A toothed rack on a press's lift table moves up and down past a pinion. Behind the rack, an adjustable bronze shoe on an M20 stud stops it from backing out of mesh. This part holds the shoe.

Datum: the shoe's horizontal axis where it meets the rack's back.
- Tooth forces press the shoe away from the rack with 2.7 kN.
- The shoe's head and its adjusting room take the first 25 mm behind the rack. The stud is threaded from 17 to 82 mm, and a 10 mm lock nut must fit on it behind this part.
- The carrier is a steel beam. Its vertical side is parallel to the stud and 25 mm from the axis; its top edge lies 143 mm below the axis, and it is 270 mm deep.
- The lowered table comes down to 92 mm above the axis.
- The shoe is set to 0.2 mm of play, so the holder must give much less than that.

Four to a press, 24 a year.

Stiffness matters here more than strength. A solid S355 bar, 40 x 50 mm, sawn to 230 mm and welded to the beam's side, does the job with one drilled and tapped hole.

The 40 mm side lies along the stud. It gives the M20 thread two diameters of length and leaves 17 mm of stud for the nut. The 50 mm side puts the stud's axis 25 mm from the beam.

The shoe's push acts 143 mm above the beam: 2.7 kN x 143 mm / 13,300 mm³ = 29 MPa. The post gives about 0.05 mm there, a quarter of the play.

The bar reaches 55 mm down the beam's side for its welds. It ends 32 mm above the axis, which leaves 60 mm under the lowered table.

The part in build123d (millimetres):

```python
"""Shoe post.

The origin lies on the shoe's axis in the middle of the post, 45 mm behind the rack's back; x points to the rack and z up.
"""

from build123d import *

BED_TOP = 805
PILLOW_H = 42.9
PILLOW_STAND = (180, 60, 100)
LONG_Z = BED_TOP + PILLOW_STAND[2] + PILLOW_H
SHOE_STUD = (20, 82)
SHOE_POST = (40, 50, 230)
SHOE_POST_Z = 750
ON = (Align.CENTER, Align.CENTER, Align.MIN)
X, Y, Z = Vector(1, 0, 0), Vector(0, 1, 0), Vector(0, 0, 1)


def toward(point, way):
    """The place at point whose z axis looks along way."""
    return Location(Plane(point, x_dir=Y if abs(way.X) > 0.9 else X - way * way.X, z_dir=way))


def holes(d, points, way=Z, depth=None):
    """Drills the piece being built along way: right through, or from each point to a depth."""
    with Locations(*[toward(p, way) for p in points]):
        Cylinder(d / 2, depth or 2000, align=ON if depth else Align.CENTER, mode=Mode.SUBTRACT)


def pad(size, *points, mode=Mode.ADD):
    """Adds a block to the piece being built, standing on each point."""
    with Locations(*points):
        Box(*size, align=ON, mode=mode)


with BuildPart() as post:
    pad(SHOE_POST, (0, 0, SHOE_POST_Z - LONG_Z))
    holes(SHOE_STUD[0], [(0, 0, 0)], X)

result = post.part
```
